This shaft turns a stone-polishing disc while moving 150 mm down with its quill. Water flows through it. 60 a year.

Datum: the seat of the lower taper bearing, upward positive, quill raised, in mm.
- Two 30210 bearings (bore 50) with spacer and ring fill 0 to 85; an M50 x 1.5 lock nut, 13 high, follows. Abutments over 58 across foul the cages.
- Bearing 6209 (bore 45) from 369 to 388, held by a circlip.
- Seal lip for a 60 shaft, near -50.
- Tool flange: bore 45 from -111 to -58, key 12 x 8 x 40, M40 x 1.5 nut below.
- Slinger, bore 45.2, from -58 to -56, clamped between the tool flange and the shaft's collar.
- O-ring 27 x 3 in the tool neck, which seals the water on the shaft's lower end face at -123.
- Drive hub, which does not move down: involute spline, module 2, 20 teeth, from 417 to 517.
- Water tube, fixed to the drive hub and turning with it, 21.9 across, with an O-ring at 452.
- Loads: 2350 N thrust, 140 N m (290 peak), 0.94 kN sideways at -378.

Torque, thrust and water share one shaft, so it is a hollow 42CrMo4 bar, 741 mm long, turned, splined and ground, with nickel plating against water.

The spline is 206 mm long. With the quill fully down, 51 mm still engage in the hub. There 140 N m presses the flanks with 7000 N / (20 x 3.5 x 51) = 2 MPa. The weakest section for torque is the spline's root, 35 mm outside and 22 inside, with 20 MPa in service and 41 MPa at the peak.

Below the bearings a 60 mm collar carries the seal. Its last 5 mm are turned to 58, to bear on the cone and clear the cage. The seal is pushed on from below, and a 0.3 mm chamfer like that on the other edges can cut its lip, so the collar's lower edge is rounded to 1 mm and polished. The round ends about 5 mm below the place where the lip runs. The 45 mm seat for the tool flange sees 0.94 kN x 320 mm = 301 N m, about 35 MPa before the keyway's effect.

Water runs in a 20 mm bore. Its upper 179 mm are reamed to 22, so the O-ring stays on a smooth wall over the whole stroke, and a cone at the mouth leads it in.

The model, in CadQuery:

```python
"""Spindle. z points up; z = 0 lies 403.25 mm above the seat of the lower taper bearing."""

import math
import cadquery as cq

FIT = 0.03  # slip fits: taken off the shaft
QUILL_LOW = -416
YOKE_T = 24
NOSE_T = 18
YOKE_Z = QUILL_LOW - YOKE_T
NOSE_Z = YOKE_Z - NOSE_T
TAPER = (50, 90, 21.75)
TAPER_CONE = 20
TAPER_Z = -405
TAPER_SPACER = 40
ABUTMENT_D, ABUTMENT_L = 58, 5  # the spindle's shoulder and a ring under the nut bear on the cones and clear their cages
SHOULDER_Z, TAPER_TOP = TAPER_Z + TAPER[2] - TAPER_CONE, TAPER_Z + 2 * TAPER[2] + TAPER_SPACER
LOCK_Z = TAPER_TOP - TAPER[2] + TAPER_CONE + ABUTMENT_L
TOP_BEARING, TOP_BEARING_Z, CIRCLIP = (45, 85, 19), -34, (42.5, 1.75)  # 6209 and DIN 471
SEAL = (60, 80, 8)
WATER_BORE = 20
LANCE_D = 22
LANCE_LOW = 42
SLINGER = (90, 45.2, 2)
SLINGER_Z = NOSE_Z - 1 - SLINGER[2]
COLLAR_Z, SEAL_ROUND = SLINGER_Z + SLINGER[2], 1  # the seal is pushed on over the collar's lower edge
SPLINE_MODULE = 2
SPLINE_TEETH = 20
SPLINE_LOW = 9
SPLINE_TOP = 215
SPLINE_BACKLASH = 0.1
FLANGE_H = 35
FLANGE_HUB_H = 36
FLANGE_BORE = 45
FLANGE_RECESS = (70, 18)
FLANGE_Z, FLANGE_KEY = SLINGER_Z - FLANGE_HUB_H - FLANGE_H, (12, 8, 40, 5)  # a small key, as spindle and hub are hollow


def drill(d, z, depth):
    """A tool for a plain hole on the axis, from z downwards."""
    return cq.Workplane("XY", origin=(0, 0, z)).circle(d / 2).extrude(-depth)


def half_section(outside, edge=0.5):
    """The points to revolve. The outside is the first z and then (diameter, z where it ends); outer corners are chamfered."""
    corners = [cq.Vector(0, outside[0])]
    low = outside[0]
    for d, high in outside[1:]:
        corners += [cq.Vector(d / 2, low), cq.Vector(d / 2, high)]
        low = high
    corners.append(cq.Vector(0, low))
    points = []
    for a, b, c in zip(corners[-1:] + corners, corners, corners[1:] + corners[:1]):
        broken = (b - a).cross(c - b).z > 0 and b.x > 0
        points += [b + (a - b).normalized() * edge, b + (c - b).normalized() * edge] if broken else [b]
    return [(p.x, p.y) for p in points]


def involute(module, count, backlash, z):
    """The outline of spur teeth at 20 degrees, with a tooth on +x."""
    pitch, angle = module * count / 2, math.radians(20)
    base, tip, root = pitch * math.cos(angle), pitch + module, pitch - 1.25 * module

    def half(r):
        roll = math.acos(min(base / r, 1))
        return (math.pi * module / 2 - backlash) / 2 / pitch + math.tan(angle) - angle - math.tan(roll) + roll

    def at(r, a):
        return r * math.cos(a), r * math.sin(a)

    outline = cq.Workplane("XY", origin=(0, 0, z)).moveTo(*at(root, -half(base)))
    for k in range(count):
        mid = 2 * math.pi * k / count
        outline = (
            outline.lineTo(*at(base, mid - half(base)))
            .threePointArc(at(pitch, mid - half(pitch)), at(tip, mid - half(tip)))
            .threePointArc(at(tip, mid), at(tip, mid + half(tip)))
            .threePointArc(at(pitch, mid + half(pitch)), at(base, mid + half(base)))
            .lineTo(*at(root, mid + half(base)))
            .threePointArc(at(root, mid + math.pi / count), at(root, mid + 2 * math.pi / count - half(base)))
        )
    return outline.close()


def key_seat(key, d, z):
    """A tool for a closed DIN 6885 keyway on the +x side of a shaft along z. key: width, height, length, depth."""
    return cq.Workplane("YZ", origin=(d / 2 - key[3], 0, z)).slot2D(key[2], key[0], 90).extrude(key[1])


TOOL_NUT_Z = FLANGE_Z + FLANGE_RECESS[1]
FLANGE_KEY_Z = (TOOL_NUT_Z + SLINGER_Z) / 2
SPINDLE_THREADS = [(40, TOOL_NUT_Z - 12, TOOL_NUT_Z - 2), (TAPER[0], LOCK_Z + 2, LOCK_Z + 15)]  # for nuts with nylon inserts, GUK 8 and GUK 10
CIRCLIP_Z = TOP_BEARING_Z + TOP_BEARING[2]

(d0, low0, high0), (d1, low1, high1) = SPINDLE_THREADS
root = SPLINE_MODULE * (SPLINE_TEETH - 2.5) - 0.5
outside = [low0, (d0, high0), (d0 - 2.5, TOOL_NUT_Z + 1), (FLANGE_BORE - FIT, SLINGER_Z + SLINGER[2]), (SEAL[0], SHOULDER_Z - ABUTMENT_L), (ABUTMENT_D, SHOULDER_Z), (TAPER[0], LOCK_Z - 1.5), (d1 - 2.5, low1), (d1, high1), (d1 - 2.5, TOP_BEARING_Z),
           (TOP_BEARING[0], CIRCLIP_Z), (CIRCLIP[0], CIRCLIP_Z + CIRCLIP[1] + 0.1), (TOP_BEARING[0], CIRCLIP_Z + 6), (root, SPLINE_TOP)]

spindle = cq.Workplane("XZ").polyline(half_section(outside, edge=0.3)).close().revolve(360, (0, 0, 0), (0, 1, 0))
spindle = spindle.union(cq.Workplane("XY", origin=(0, 0, COLLAR_Z)).circle(SEAL[0] / 2).extrude(SEAL[2]))  # squares the collar's lower edge before it is rounded
spindle = (
    spindle.edges("%CIRCLE")
    .filter(lambda e: abs(e.Center().z - COLLAR_Z) < 0.01 and abs(e.radius() - SEAL[0] / 2) < 0.01)
    .fillet(SEAL_ROUND)  # polished, to spare the seal's lip
)
spindle = spindle.union(involute(SPLINE_MODULE, SPLINE_TEETH, SPLINE_BACKLASH, SPLINE_LOW).extrude(SPLINE_TOP - SPLINE_LOW))
spindle = (
    spindle.cut(drill(WATER_BORE, SPLINE_TOP, SPLINE_TOP - low0))
    .cut(drill(LANCE_D - 0.5, SPLINE_TOP, SPLINE_TOP - LANCE_LOW + 10))
    .cut(drill(LANCE_D, SPLINE_TOP, SPLINE_TOP - LANCE_LOW + 6))  # reamed and nickel-plated for the O-ring
    .cut(cq.Workplane(obj=cq.Solid.makeCone(LANCE_D / 2, LANCE_D / 2 + 1, 1, cq.Vector(0, 0, SPLINE_TOP - 1))))  # leads the O-ring in
    .cut(key_seat(FLANGE_KEY, FLANGE_BORE, FLANGE_KEY_Z))
)

result = spindle
```
